Screw caps close the filler necks of a drone's 50 litre spray tank. Each needs a seal that stays in the cap when it comes off.

- The neck's end is flat from 100 to 115 mm diameter, and rounded outside that.
- The cap's seat is 124.6 mm across. Behind the seal, the cap's unbroken pressing ring runs from 108.4 to 114 mm diameter.
- With the cap tight, 2.0 mm remain between neck and cap.
- A strainer's flange, 107 mm across and 2 mm thick, lies inside the seal on the same neck and must stay free. It can shift 0.75 mm sideways, and the cap 0.7 mm on its thread.
- It holds back sloshing, water-based crop chemicals, about 0.05 bar.
- The cap is turned by hand, many times a day.
- 2,000 a year.

A flat ring does this job, die cut from EPDM sheet, which stands water-based chemicals and weather. Oil-based products would swell it and need a test first.

The sheet is 2.5 mm thick. In the 2.0 mm gap it is squeezed by a fifth, enough to seal over a moulded neck's unevenness. But ordinary sheet of 60 Shore A then pushes back with about 1 N/mm², or 0.6 kN over the part of the pressing ring that it covers. With friction of 0.2 at thread and seal, at radii of about 64 and 56 mm, that takes at least 15 N m at the cap, and a hand gives about 10.

So the sheet must be soft, 40 Shore A. A hand's 10 N m puts 400 N on the seal and squeezes it by at least a tenth, while 0.05 bar lifts the cap with only 50 N. Whether a tenth takes up the necks' unevenness has to be tried on moulded ones.

The hole is 111 mm, about 110.4 mm once fitted. One of 108 mm, which would cover the whole pressing ring, is too small. Pressed into its seat, such a ring closes to about 107.4 mm: only 0.2 mm clear of the strainer's flange all round, and a flange that lies 0.75 mm off centre gets under the rubber. The 111 mm hole clears even a shifted flange by 0.9 mm, with room for the squeezed rubber to bulge. If the cap also sits 0.7 mm off centre, the other way, 0.2 mm remains: the bulging rubber may then touch the flange's edge, but only pushes the loose strainer back. The outer 1.8 mm of the cap's pressing ring still bears on rubber with the neck's flat land opposite.

Outside it measures 125.2 mm, 0.6 mm more than the seat. That slight press holds it in the cap without glue, and a worn one can be pulled out and replaced in the field.

The model, in CadQuery:

```python
"""Filler gasket."""

import cadquery as cq

NECK_D = 130
NECK_MOUTH = 100
RIDGE, THREAD_PLAY = (3, 1.8, 15), 0.7  # trapezoidal thread of the necks: height, crest, flank angle; the play takes up 1 % of a moulded neck
GASKET_SHEET = 2.5


def flat_ring(outside, inside, thickness):
    return cq.Workplane("XY").circle(outside / 2).circle(inside / 2).extrude(thickness)


FILLER_SEAL = (NECK_D - 2 * (RIDGE[0] - THREAD_PLAY) - 0.2, NECK_MOUTH + 11)  # 0.6 larger than its seat; the filler's hole clears a strainer's flange that lies off centre

result = flat_ring(*FILLER_SEAL, GASKET_SHEET)
```
